- A sheet-metal tube reel on a robot's elbow is held at one edge only. This piece stiffens its inner cheek.
- Cheek: 2 mm stainless 304, 560 mm outside, with a 330 mm opening. Datum: its centre.
- The support is a stainless box section, 70 mm wide, that ends against the cheek. Its face toward the centre lies 166 mm from the datum, and its middle 76 mm to one side. While the robot works, the support is below the centre.
- The new piece starts from that face and is joined to support and cheek.
- Load: 400 N along the reel's axis, at the centre.
- Outdoor-like spray with grit.
- Quantity: 100 a year.

Without this piece the sheet takes the load alone. 400 N at 166 mm is 66 N m, and a 70 mm strip of 2 mm sheet has a section modulus of only 47 mm³. That would be 1,400 MPa if nothing else helped, so I don't rely on the sheet.

A 70 × 40 × 3 mm box of 304 has about 7,700 mm³ in its weaker direction, which brings the stress down to 9 MPa. It matches the support's width and welds to the same steel.

Sawn 370 mm long, it runs from the support across the opening. It laps about 20 mm onto the cheek at the near side and 58 mm at the far side, so the cheek is held at both. Both ends are cut square and their edges broken.

At work the tube's far end is open upward and the support shuts the lower one. Without a drain it would fill with up to 0.8 litres of water and grit, so a 10 mm hole is drilled through both 40 mm sides, in their middle and 10 mm from the support end. That leaves 5 mm of wall for the weld, and a puddle no deeper than that, at most 11 ml. Bending hardly stresses the wall there, so the 9 MPa stands.

CAD program (OpenSCAD, mm):

```openscad
// Reel arm.
//
// The origin is the middle of the end that meets the support, 166 and 76 from the cheek's centre;
// z runs along the tube, across the opening, and y toward the cheek.

$fn = 96;
eps = 0.01;

EDGE_BREAK = 0.3;  // off the cut edges that a hand meets

BRACKET_TUBE = [70, 40, 3];
REEL_ARM_L = 370;
DRAIN_D = 10;  // through both narrow sides, beside the support, which shuts the tube's lower end
DRAIN_Z = 10;

// A rounded bar about the corner centres [±x, ±y], its corner radius going from r1 to r2.
module rounded_bar(x, y, h, r1, r2) {
    hull()
        for (sx = [-1, 1], sy = [-1, 1])
            translate([sx * x, sy * y, 0])
                cylinder(h = h, r1 = r1, r2 = r2);
}

// Its sawn ends are broken inside and out.
module box_tube(w, h, wall, length) {
    // the inner and outer corners share their centres
    x = w / 2 - 2 * wall;
    y = h / 2 - 2 * wall;
    outer_r = 2 * wall;

    difference() {
        hull() {
            rounded_bar(x, y, length, outer_r - EDGE_BREAK, outer_r - EDGE_BREAK);
            translate([0, 0, EDGE_BREAK])
                rounded_bar(x, y, length - 2 * EDGE_BREAK, outer_r, outer_r);
        }

        translate([0, 0, -1])
            rounded_bar(x, y, length + 2, wall, wall);

        for (end = [0, 1])
            translate([0, 0, end * length])
                mirror([0, 0, end])
                    translate([0, 0, -eps])
                        rounded_bar(x, y, EDGE_BREAK + 2 * eps, wall + EDGE_BREAK + eps, wall - eps);
    }
}

module drain() {
    translate([0, 0, DRAIN_Z])
        rotate([0, 90, 0])
            cylinder(h = BRACKET_TUBE[0] + 2, d = DRAIN_D, center = true);
}

difference() {
    box_tube(BRACKET_TUBE[0], BRACKET_TUBE[1], BRACKET_TUBE[2], REEL_ARM_L);
    drain();
}
```
